The last gear of a toy robot's drive turns the wheel's axle and has to pass on a peak of 60 mN·m without slipping; there are two drives in each robot, so 300,000 gears a year. It sits on a knurled 2.5 mm steel axle and is driven by an 11-tooth pinion of module 0.5, 20°, profile shift +0.3, whose axis is 10.25 mm away. Along the axle there is 3.2 mm between the pinion's own large wheel and a bearing boss, the floor of the greased case lies 8.4 mm below the axle, and the reduction should be about 2.7.

With 11 teeth on the driver, 10.25 mm of centre distance at module 0.5 gives 30 teeth and a ratio of 2.73. A shift of -0.3 answers the pinion's +0.3. It also draws the tips in to a radius of 7.85 mm, which clears the case's floor by about half a millimetre.

At 60 mN·m the teeth carry 60 / 7.5 = 8 N, but the bore has to hold 60 / 1.25 = 48 N round the axle. So the bore is 2.44 mm, a press fit, and the axle's knurls bite into the acetal. A chamfer at the mouth starts the press.

The face is 2.4 mm wide and leaves 0.8 mm of the room along the axle for play and for clearance to the wheel beside it. A ring 0.8 mm deep in one face evens out the wall for moulding.

The model, in build123d:

```python
"""Output gear."""

from math import acos, cos, pi, radians, sin, tan
from build123d import *

DRAFT = 0.6
MODULE, BACKLASH, SHIFT = 0.5, 0.1, 0.3
OUTPUT_TEETH = 30
PRESS = 0.06  # acetal on knurled steel; the knurls stand 0.15 over the size on top of this and are drawn plain
FACE_W = 2.4
AXLE_D = 2.5


def rounds(d, spots=((0, 0),)):
    with BuildSketch() as s:
        with Locations(*spots):
            Circle(d / 2)
    return s.sketch


def rooted(prism, floor, radius):
    """The prism with a fillet all round the foot on which it stands."""
    with BuildPart(floor, mode=Mode.PRIVATE) as p:
        Box(400, 400, 1, align=(Align.CENTER, Align.CENTER, Align.MAX))
        add(prism.moved(floor.location.inverse()))
        fillet(p.faces().filter_by(floor).sort_by(Axis(floor.origin, floor.z_dir))[1].inner_wires().edges(), radius)
        split(bisect_by=floor)
    return p.part.solid()


def pad(sketch, start, end, draft=DRAFT, on=Plane.XY, mode=Mode.ADD, root_r=0, end_r=0):
    """Extrudes the sketch from one level of a plane to another, narrowing by the draft; its root and its end may be rounded."""
    root = Plane(origin=on.offset(start).origin, z_dir=on.z_dir * (end - start))
    prisms = [Solid.extrude(face, on.z_dir * (end - start)) for face in (on.offset(start).location * sketch).faces()]
    if draft:
        prisms = [p.draft([f for f in p.faces() if abs(f.normal_at().dot(on.z_dir)) < 0.5], root, draft) for p in prisms]
    if end_r:
        prisms = [p.fillet(end_r, p.faces().sort_by(Axis(root.origin, root.z_dir))[-1].edges()) for p in prisms]
    if root_r:
        prisms = [rooted(p, root, root_r) for p in prisms]
    return add(prisms, mode=mode)


def pocket(sketch, start, end, draft=DRAFT, on=Plane.XY, root_r=0, end_r=0):
    return pad(sketch, start, end, draft, on, Mode.SUBTRACT, root_r, end_r)


def bore(d, spots, start, end, on=Plane.XY):
    """Straight holes, formed by core pins."""
    return pocket(rounds(d, spots), start, end, 0, on)


def lead_in(d, spots, level, way, on=Plane.XY, size=0.3):
    """A chamfer at the mouth of holes that run from level in that way."""
    return pocket(rounds(d + 2 * size, spots), level, level + way * (size + 0.1), 45, on)


def turned(points, mode=Mode.ADD):
    """Revolves a half section of (radius, height) points about Z."""
    with BuildSketch(Plane.XZ) as s:
        Polygon(*points, align=None)
    return revolve(s.sketch, Axis.Z, mode=mode)


def teeth(count, shift):
    """A 20 degree involute spur gear, one tooth on +X."""
    pitch = MODULE * count / 2
    base, tip, root = pitch * cos(radians(20)), pitch + MODULE * (1 + shift), pitch - MODULE * (1.25 - shift)
    involute = lambda r: tan(acos(base / r)) - acos(base / r)
    half = lambda r: (MODULE * (pi / 2 + 2 * shift * tan(radians(20))) - BACKLASH / 2) / (2 * pitch) + involute(pitch) - involute(max(r, base))
    at = lambda r, a: (r * cos(a), r * sin(a))
    with BuildSketch() as s:
        with BuildLine():
            for k in range(count):
                a, step = 2 * pi * k / count, 2 * pi / count
                for side in (-1, 1):
                    ThreePointArc(*[at(r, a + side * half(r)) for r in (root, pitch + shift * MODULE / 2, tip)])
                Line(at(tip, a - half(tip)), at(tip, a + half(tip)))
                Line(at(root, a + half(root)), at(root, a + step - half(root)))
        make_face()
    return s.sketch


with BuildPart() as p:
    pad(teeth(OUTPUT_TEETH, -SHIFT), 0, FACE_W, 0)
    turned([(2.8, 0), (5.5, 0), (5.3, 0.8), (3, 0.8)], Mode.SUBTRACT)
    bore(AXLE_D - PRESS, [(0, 0)], 0, FACE_W)
    lead_in(AXLE_D - PRESS, [(0, 0)], 0, 1)

result = p.part
```
